This tube carries boiling refrigerant, at about −10 °C, over the back of the cold plate in a drinks cooler.

Datum: middle of the plate's lower edge, seen from the front; x to the right, z up.
- Plate: aluminium, 1 mm thick, 424 mm wide, 1,164 mm high, with a tongue 40 mm wide in the middle of its top edge that reaches z = 1,200. It takes up to 360 W/m². Between neighbouring runs of tube it should be no more than 2 K warmer than the tube. The tube is bedded on its back in heat-conducting epoxy.
- Inlet: a connector for 8 mm tube, which the tube enters from below, ending at (−150, 1,248).
- Outlet: an accumulator for 8 mm tube, its mouth at (150, 1,168), facing down, 8 mm deep.
- Spacers of 10 mm diameter stand on the plate at (0, 205), (0, 1,148), (±165, 1,148) and (0, 1,190).
- The air channel behind the plate is 35 mm deep and must stay mostly open.
- Liquid must not run out when the compressor stops.
- 4,000 a year.

A single bent tube has no joints behind the plate that could leak. It is 3003 aluminium, like the plate's family of alloys, so the two don't corrode each other; 8 mm outside to suit both connections, with a 1 mm wall.

Six upright runs, 60 mm apart, span the 300 mm between the two ends. Midway between runs the plate is 30 mm from a tube, and warmer by 360 × 0.03² / (2 × 160 × 0.001) = 1 K. The epoxy, at 1 W/(m·K) and on average 0.1 mm thick under the middle 3 mm of the tube, adds 360 × 0.06 × 0.0001 / (1 × 0.003) = 0.7 K, which makes 1.7 K in all. The bends have a 30 mm radius, so each turn is a plain half circle and the tube doesn't flatten.

The lower turns lie at z = 138 and the upper ones at z = 1,038. The middle lower turn passes round the spacer at z = 205, and the upper turns stay below the others.

An even number of runs brings both ends out at the top, so liquid stays in the coil at rest. The tube fills 8 of the channel's 35 mm. It takes 5.9 m of tube.

CAD program (CadQuery, mm):

```python
"""Evaporator coil.

z is up from the floor under the cooler, and y runs back from the cabinet's face.
The plate's lower edge is at z = 382 and its front at y = 364.
"""

import cadquery as cq

COLD_Y = 364
COLD_T = 1
COIL_D, COIL_WALL, COIL_R, COIL_PASSES = 8, 1, 30, 6
COIL_ZS = (520, 1420)
PORT_Z = 1630
ACCUMULATOR_Z = 1550
PORT_X, COIL_Y = COIL_R * (COIL_PASSES - 1), COLD_Y + COLD_T + COIL_D / 2
SOCKET = 8


def coil_path():
    """Both ends are at the top, so that no liquid can drain out of it."""
    path = cq.Workplane("XZ", origin=(0, COIL_Y, 0)).moveTo(-PORT_X, PORT_Z)
    for k in range(COIL_PASSES - 1):
        x = 2 * COIL_R * k - PORT_X
        z = COIL_ZS[k % 2]
        bend_z = z + COIL_R if k % 2 == 0 else z - COIL_R
        path = path.lineTo(x, bend_z).threePointArc((x + COIL_R, z), (x + 2 * COIL_R, bend_z))
    return path.lineTo(PORT_X, ACCUMULATOR_Z + SOCKET)


d = COIL_D
wall = COIL_WALL

result = (
    cq.Workplane(cq.Plane(origin=(-PORT_X, COIL_Y, PORT_Z), xDir=(1, 0, 0), normal=(0, 0, -1)))
    .circle(d / 2)
    .circle(d / 2 - wall)
    .sweep(coil_path())
)
```
